- Hand lever of a bench vise, sliding crosswise through the head of the vise's screw.
- Head: 28 mm across, with a 13 mm hole through its centre line, opened to 15 mm at both mouths.
- A 200 N pull at the end, with the handle slid right over, must turn the screw with nearly 30 N m.
- It must slide by its own weight or a light push, and must not come out of the head.
- With the handle centred, the vise packs into a box 210 mm wide.
- If someone forces it, the handle should bend before the vise's other parts are harmed. They are safe to about 350 N.
- Greasy hands, indoor air. One per vise, 8,000 a year.

Nearly 30 N m from 200 N needs a reach of almost 150 mm. A 180 mm rod gives it by sliding: the inner knob stops on the head and the outer one is then centred 148 mm from the screw's axis. Centred, the handle still fits the box.

The rod is 10 mm thick between the knobs, 3 mm under the hole, so it slides freely but sits loose. At 200 N the bending at the head is 200 N × 135 mm / 98 mm³ = 275 MPa, and its surface should start to yield at about 280 MPa. A round rod bends right over at about 1.7 times the load that starts this, here near 345 N, just before harm comes to the other parts, which are safe to about 350 N. A 12 mm rod would hold out to near 600 N and guard nothing. The margin is thin and hangs on the steel, so the rod is ordered with a yield of 200 to 280 MPa, and the bending load needs a test. The softest such rod bends right over near 245 N, still above the 200 N pull, but any rod that yields below 275 MPa may take a slight set at 200 N. Each knob takes nearly three diameters of rod and is upset in two blows.

Both ends carry barrel-shaped knobs, 16.5 mm across, too big for the hole and smooth in the palm. Soft cold-heading steel, C10C, allows these to be upset from the rod itself. One knob is headed before zinc plating, the other once the rod is through the screw.

CAD program (FreeCAD, mm):

```python
"""Handle."""

import FreeCAD as App
import Part
from FreeCAD import Vector

HANDLE_D = 10  # bends before the vise's other parts are harmed
HANDLE_L = 180
KNOB_D = 16.5
KNOB_L = 13
KNOB_END_D = 14


def knob_arc():
    """The barrel of a handle knob as (r, z), from the rod to the end."""
    end = HANDLE_L / 2
    return (HANDLE_D / 2, end - KNOB_L), (KNOB_D / 2, end - KNOB_L / 2 + 1), (KNOB_END_D / 2, end)


arc_start, arc_mid, arc_end = [Vector(r, 0, z) for r, z in knob_arc()]

rod = Part.makePolygon([Vector(0, 0, 0), Vector(HANDLE_D / 2, 0, 0), arc_start])
knob = Part.Arc(arc_start, arc_mid, arc_end).toShape()
closing = Part.makePolygon([arc_end, Vector(0, 0, HANDLE_L / 2), Vector(0, 0, 0)])
profile = Part.Face(Part.Wire(rod.Edges + [knob] + closing.Edges))

half = profile.revolve(Vector(0, 0, 0), Vector(0, 0, 1), 360)
handle = half.fuse(half.mirror(Vector(0, 0, 0), Vector(0, 0, 1)))

result = handle
Part.show(result)
```
